This rail closes the bottom of a cabinet's side frame, between two steel posts of 100 × 110 mm with 1.5 mm walls, 1,060 mm apart, to which it is welded. Measure from its mid-length, its outer face (flush with the posts) and its top face.

A 1 mm floor sheet lies on top, its edge 40 mm in from the outer face. Two cross-bearers meet the inner face, 180 mm towards the front and 480 mm towards the rear. When the cabinet is rolled on three of its castors, the front bearer pushes up with 2,400 N.

On one side of the cabinet, two doors of about 4 kg turn on M6 shoulder screws that stand upright in the top face, 507 mm either side of the middle and 11 mm in. The other side has no doors; a panel's lugs are welded on top there, at both ends, each from 1.2 to 7.2 mm in and from 4 to 45 mm from the post. Indoor use, coated after welding. We need 120 a year.

The rail is a straight length between posts, so it is sawn from S235 hollow section, 50 × 25 × 3 mm, to 1,060 mm. The 50 mm width lets the floor sheet lap it by 10 mm, of which the 6 mm corner leaves 4 mm as a flat seat.

Rolling decides the strength. With pinned ends, 2,400 × 350 × 710 / 1,060 = 563 N m on the 2,250 mm³ section modulus of a 2 mm wall would give 250 MPa, 6% above the 235 MPa yield. The posts are far stiffer than the rail, but fixed ends would put 2,400 × 350 × 710² / 1,060² = 377 N m into post walls of 1.5 mm. Even for a rail as wide as the post, these yield at about 0.5 × 235 × 1.5 × (25 + 5 × 1.5)² = 186 N m. So the ends can't be taken as fixed, and the wall is 3 mm, which gives about 2,900 mm³ and 194 MPa with pinned ends, 17% below yield. The end welds must hold what the post walls can take, and kerbs are to be avoided.

Two 9 mm holes go through the top wall only and take M6 rivet nuts that can grip 3 mm, since 3 mm of steel holds only three turns of an M6 thread. They are drilled 507 mm from the middle and 11 mm in. The side without doors uses the same piece and leaves the holes empty, which saves a second drawing. Each lug there laps its hole's edge by 0.7 mm, so the weld along the lug's inner side must leave out the hole. The rail's 6 mm corner falls away by 2.4 mm under the lug's outer side, and the weld there must fill that gap.

CAD program (build123d, mm):

```python
"""Bottom side rail: x from its mid-length, y inward from its outer face, z up from its underside (the top face is z = 25)."""

from build123d import *

FRONT_BAY = 1280
POST_Y = 110
RAIL_W, RAIL_H = 50, 25  # the section's width and height
TUBE_WALL = 3  # 2 would yield when the cabinet is rolled on three castors
TUBE_R = 6  # twice the wall, as such sections are rolled
SHEET = 1.2
SIDE_SPAN = FRONT_BAY - 2 * POST_Y
GAP, SEAM = 3, 2
DOOR_DEPTH = 19
STRIKE_DEPTH = DOOR_DEPTH + 2 * SHEET
CATCH_IN = 55
PIVOT_IN = 20
PIVOT_DEPTH = 11
CATCH_PITCH, CATCH_HOLE_Y = 35, 9
RIVET_HOLE = 9
SMALL_PILOT = 2.3
Z = Vector(0, 0, 1)
DOWN = (Align.CENTER, Align.CENTER, Align.MAX)
CUT = Mode.SUBTRACT


def at(point, way=Z):
    """A place at point whose z axis points along way."""
    return Plane(Vector(point), z_dir=way).location


def holes(points, way, d, depth):
    """Plain holes that enter at points on a face that looks along way."""
    if points:
        with Locations(*[at(p, way) for p in points]):
            Cylinder(d / 2, depth, align=DOWN, mode=CUT)


def box_tube(length, w, h, wall=TUBE_WALL, r=TUBE_R):
    """A hollow section along x about its middle, from y = 0 and z = 0."""
    with BuildSketch(Plane.YZ) as section:
        with Locations((w / 2, h / 2)):
            RectangleRounded(w, h, r)
            RectangleRounded(w - 2 * wall, h - 2 * wall, r - wall, mode=CUT)
    extrude(section.sketch, amount=length / 2, both=True)


def pivots(span, leaves):
    return [side * (span / 2 - GAP - PIVOT_IN) for side in (-1, 1)[:leaves]]


def strikes(span, leaves, inset=CATCH_IN):
    return [side * (SEAM / 2 + inset) for side in (-1, 1)] if leaves == 2 else [span / 2 - GAP - inset]


def hinge_holes(span, leaves, z, way, insets=(CATCH_IN,)):
    holes([(x, PIVOT_DEPTH, z) for x in pivots(span, leaves)], way, RIVET_HOLE, 2 * TUBE_WALL)
    holes([(x + s * CATCH_PITCH / 2, STRIKE_DEPTH + CATCH_HOLE_Y, z) for inset in insets for x in strikes(span, leaves, inset) for s in (-1, 1)], way, SMALL_PILOT, 2 * TUBE_WALL)


span = SIDE_SPAN
leaves = 2

with BuildPart() as rail:
    box_tube(span, RAIL_W, RAIL_H)
    hinge_holes(span, leaves, RAIL_H, Z, ())

result = rail.part
```
